- Side wall that keeps goods on a belt rising at 30°.
- Datum: corner of the belt's underside at the foot; s uphill, n square up. The belt's top is n 3; the wall's inner face is 215 mm from its middle.
- Lower neighbour: a level guide, met on a vertical plane 24 mm past the datum. Upper neighbour: a guide met on the line (3030, 3) to (3025, 104). Both have outward rims 40 mm wide with 17 mm lips.
- Behind it: an HDPE strip, n 4.5 to 22.5, on 4.8 mm screws at s 166 to 2950, every 232 mm, n 13.5. A plastic shoe has one such screw at (95, 13.5).
- Six posts and a 25 mm tube are welded to its back.
- An add-on hopper needs an M8 bolt through the rim at s 240.
- Hosed; up to 60 °C.
- 60 a year.

Posts and tube are welded on, which would burn off a zinc coat. So the guide is 3 mm S235, laser cut, folded, and hot-dip galvanised after welding.

The foot is at n 5, which leaves 2 mm over the belt. The top is at n 104, and its 40 mm rim with a 17 mm lip carries on the neighbours' shape and stiffens the edge. Both ends of the wall are cut to the given mitres. The rim is cut square and stops short of them, by 1 mm at its top and about 11 mm at the lip's edge at the lower end, and by 3 mm at the upper end.

The plastic strip decides the holes. From 20 to 60 °C it grows about 0.17 mm per metre and degree more than steel, so the end screws, 1,392 mm from the middle, move 9.5 mm. The middle screw gets a round 5.5 mm hole as the fixed point. From there each slot is 3.5 mm longer than the last, up to 26.5 mm, which gives the end screws 10.8 mm each way. The shoe's screw has a 15 mm slot.

CAD program (FreeCAD, mm):

```python
"""Rise guide near."""

from math import cos, radians, sin, tan

import FreeCAD as App
import Part
from FreeCAD import Vector

SHEET = 3
RIM_R = 6
RIM = RIM_R + SHEET
M8 = 9
SLOPE = 30
RISE_L = 3030
INFEED_L = 300
DRUM_D = 120
ROLLER_D = 100
RIM_BOLT_S = 240
GUIDE_FLANGE = 40
GUIDE_LIP = 17
GUIDE_GAP = 5
GUIDE_H = {"infeed": 134, "rise": 104, "nose": 88}
STRIP_H = 18
STRIP_N = 4.5
STRIP_RUN = (142, 2985)
STRIP_SCREWS = [STRIP_RUN[0] + 24 + 232 * i for i in range(13)]
STRIP_HOLE, SHOE_SLOT = 5.5, 15  # the strip's middle screw has a round hole, and is its one fixed point
SLOT_STEP = 3.5


def tan_(angle):
    return tan(radians(angle))


def turned(x, y, angle):
    c, s = cos(radians(angle)), sin(radians(angle))
    return Vector(x * c - y * s, x * s + y * c, 0)


DRUM_R = DRUM_D / 2
ROLLER_R = ROLLER_D / 2
KNEE = Vector(INFEED_L, DRUM_R, 0)
NOSE_ROLLER = Vector(ROLLER_R * tan_(SLOPE / 2), -ROLLER_R, 0)
CREST = NOSE_ROLLER + turned(0, ROLLER_R + GUIDE_GAP, SLOPE / 2)  # where the guides' lower edges meet
STRIP_MID = STRIP_N + STRIP_H / 2
SHOE_SCREW = (95, STRIP_MID)
MITRE_X = KNEE.x + (GUIDE_H["infeed"] - GUIDE_H["rise"] / cos(radians(SLOPE))) / tan_(SLOPE)
NOSE_MITRE = Vector((GUIDE_H["nose"] - GUIDE_H["rise"] / cos(radians(SLOPE))) / tan_(SLOPE), GUIDE_H["nose"], 0)


def guide_foot(x):
    """The s of the guides' lower edge on the rise, at x."""
    return (x - KNEE.x) / cos(radians(SLOPE)) + GUIDE_GAP * tan_(SLOPE)


def slot(x, y, length):
    """A slot through the sheet, centred on x, y and long in x."""
    r = STRIP_HOLE / 2
    left, right = x - length / 2 + r, x + length / 2 - r
    wire = Part.Wire([
        Part.LineSegment(Vector(left, y - r, 0), Vector(right, y - r, 0)).toShape(),
        Part.Arc(Vector(right, y - r, 0), Vector(right + r, y, 0), Vector(right, y + r, 0)).toShape(),
        Part.LineSegment(Vector(right, y + r, 0), Vector(left, y + r, 0)).toShape(),
        Part.Arc(Vector(left, y + r, 0), Vector(left - r, y, 0), Vector(left, y - r, 0)).toShape(),
    ])
    return Part.Face(wire).extrude(Vector(0, 0, SHEET))


def lipped(start_x, end_x, y):
    """The flange and its lip, folded up from the sheet's edge at y."""
    bend, inner = RIM * sin(radians(45)), RIM_R * sin(radians(45))
    upper = GUIDE_FLANGE - RIM  # the height of the upper bend's centre

    def line(*points):
        return Part.LineSegment(*[Vector(start_x, y + v, z) for v, z in points]).toShape()

    def arc(*points):
        return Part.Arc(*[Vector(start_x, y + v, z) for v, z in points]).toShape()

    wire = Part.Wire([
        arc((0, 0), (bend, RIM - bend), (RIM, RIM)),
        line((RIM, RIM), (RIM, upper)),
        arc((RIM, upper), (bend, upper + bend), (0, GUIDE_FLANGE)),
        line((0, GUIDE_FLANGE), (RIM - GUIDE_LIP, GUIDE_FLANGE)),
        line((RIM - GUIDE_LIP, GUIDE_FLANGE), (RIM - GUIDE_LIP, GUIDE_FLANGE - SHEET)),
        line((RIM - GUIDE_LIP, GUIDE_FLANGE - SHEET), (0, GUIDE_FLANGE - SHEET)),
        arc((0, GUIDE_FLANGE - SHEET), (inner, upper + inner), (RIM_R, upper)),
        line((RIM_R, upper), (RIM_R, RIM)),
        arc((RIM_R, RIM), (inner, RIM - inner), (0, SHEET)),
        line((0, SHEET), (0, 0)),
    ])
    return Part.Face(wire).extrude(Vector(end_x - start_x, 0, 0))


top, low = GUIDE_H["rise"] - RIM, Vector(guide_foot(MITRE_X + 0.3), GUIDE_GAP, 0)
start = Vector(low.x + (top - low.y) * tan_(SLOPE), top, 0)
crest, mitre = (Vector(RISE_L - 1, 0, 0) + turned(point.x, point.y, -SLOPE) for point in (CREST, NOSE_MITRE))
end, middle = Vector(mitre.x, top, 0), len(STRIP_SCREWS) // 2

outline = Part.makePolygon([
    low,
    Vector(RISE_L - NOSE_ROLLER.x, GUIDE_GAP, 0),
    crest,
    end,
    start,
    low,
])
wall = Part.Face(outline).extrude(Vector(0, 0, SHEET))

holes = [
    slot(*SHOE_SCREW, SHOE_SLOT),
    Part.makeCylinder(STRIP_HOLE / 2, SHEET, Vector(STRIP_SCREWS[middle], STRIP_MID, 0)),
]
for i in range(1, middle + 1):
    for way in (-1, 1):
        holes.append(slot(STRIP_SCREWS[middle + way * i], STRIP_MID, STRIP_HOLE + i * SLOT_STEP))
wall = wall.cut(holes)

rim_bolt = Part.makeCylinder(
    M8 / 2, RIM, Vector(RIM_BOLT_S, GUIDE_H["rise"], GUIDE_FLANGE / 2), Vector(0, -1, 0)
)

result = wall.fuse(lipped(start.x + 6, end.x - 3, top)).cut(rim_bolt).removeSplitter()
Part.show(result)
```
